A hand crank on top of this upright part winds a screw that sets the blade angle of a troweling machine. From its foot, which stands on a steel plate, it rises 312 mm to a cap. The cap's spigot is 42.6 mm square and reaches 40 mm down inside, and is held by two M4 screws in opposite faces, 9 mm below the top. Below it a block of the same 42.6 mm section slides 46 mm and must be kept from turning; block and spigot are hollowed 2 mm deep in the other two faces. The screw presses the cap down with up to 7.2 kN, and people will lean on the top with 500 N. It stands in the open, splashed with slurry; 150 are made a year.

Square tube guides the block and keeps it from turning, with no machined track. A 50 x 50 x 3 mm section is 44 mm inside, which leaves 0.7 mm a side round the 42.6 mm block. The tube's weld seam is turned toward one of the hollowed faces.

Strength is not critical. The cap's 7.2 kN on about 550 mm² is 13 MPa, and 500 N at the top adds some 20 MPa of bending at the foot.

The tube is sawn square to 312 mm, so the cap sits level. One 4.5 mm hole is drilled through both walls, 9 mm from the top, and serves both M4 screws. S235 welds to the foot plate and is powder coated afterwards.

CAD program (CadQuery, mm):

```python
"""Column, drawn lying along X: its foot is at x = 0, its top at x = 312, and the hole for the cap's screws runs along Z."""

import cadquery as cq

TUBE_CORNER = 1.5
COLUMN_TUBE = (50, 50, 3)
CHASSIS_TOP = 212
COLUMN_TOP = 530
FOOT_T = 6
COLUMN_LOW = CHASSIS_TOP + FOOT_T
CAP_SCREW_DROP = 9
METRIC = {3: (0.5, 3.4), 4: (0.7, 4.5), 5: (0.8, 5.5), 6: (1, 6.6), 8: (1.25, 9), 10: (1.5, 11), 12: (1.75, 13.5), 16: (2, 17.5)}

width, height, wall = COLUMN_TUBE
length = COLUMN_TOP - COLUMN_LOW

bore = (
    cq.Workplane("YZ")
    .rect(width - 2 * wall, height - 2 * wall)
    .extrude(length)
    .edges("|X")
    .fillet((TUBE_CORNER - 1) * wall)
)
screw_hole = (
    cq.Workplane("XY", origin=(length - CAP_SCREW_DROP, 0, 0))
    .circle(METRIC[4][1] / 2)
    .extrude(height, both=True)
)

result = (
    cq.Workplane("YZ")
    .rect(width, height)
    .extrude(length)
    .edges("|X")
    .fillet(TUBE_CORNER * wall)
    .cut(bore)
    .cut(screw_hole)
)
```
